The joints of a small tractor's front loader turn on steel pins. Each needs a replaceable bearing that takes the wear.

- Pin: hardened and ground, 24.85 mm.
- The bearing sits in a steel boss, 49.7 mm outside and 61 mm long, which turns between two lugs 62 mm apart. The boss is bored to suit after welding and must keep a wall of at least 8 mm.
- A grease nipple enters the boss at mid-length, from one side.
- Load up to 35 kN across the pin, while swinging slowly, at the widest joint through about 150° or more.
- Dirt and water get in. Owners press in new bearings themselves.
- 250 a year.

A slow swing under high load, with grease and dirt, suits a plain bronze bush. I turn it from phosphor bronze tube: softer than the pin, so the cheap part wears.

It runs the boss's full 61 mm. That spreads the load to 35 kN / (25 × 61) = 23 MPa and leaves 1 mm of side play between the lugs.

The bore is 25 mm, 0.15 mm over the pin. The outside is 32.09 mm for a 32 mm seat, which leaves the boss a wall of 8.85 mm. The 0.09 mm of interference keeps the bush from turning, and pressing it in takes up about half of the play round the pin.

One 4 mm hole at mid-length lets grease through from the nipple, so the bush goes in with this hole facing it. Small chamfers at both ends help it start straight in the press.

CAD program (CadQuery, mm):

```python
"""Loader bush."""

import cadquery as cq

WORK_RAM = (50, 25, 60, 220, 407, 25, 61, 49)  # sizes of the loader's ram; only the sixth is used here, the nominal pin size, which is the bush's bore
FOOT_GAP = 62
BUSH_PRESS = 0.09
LOADER_BUSH_D = 32

BOSS_L, BUSH_GREASE_D = FOOT_GAP - 1, 4


def plain_sleeve(outside, bore, length, lead):
    return (
        cq.Workplane("XY")
        .circle(outside / 2)
        .circle(bore / 2)
        .extrude(length / 2, both=True)
        .faces("|Z")
        .edges()
        .chamfer(lead)
    )


def make_loader_bush():
    grease_hole = cq.Workplane("YZ").circle(BUSH_GREASE_D / 2).extrude(LOADER_BUSH_D)
    return plain_sleeve(LOADER_BUSH_D + BUSH_PRESS, WORK_RAM[5], BOSS_L, 0.5).cut(grease_hole)


result = make_loader_bush()
```
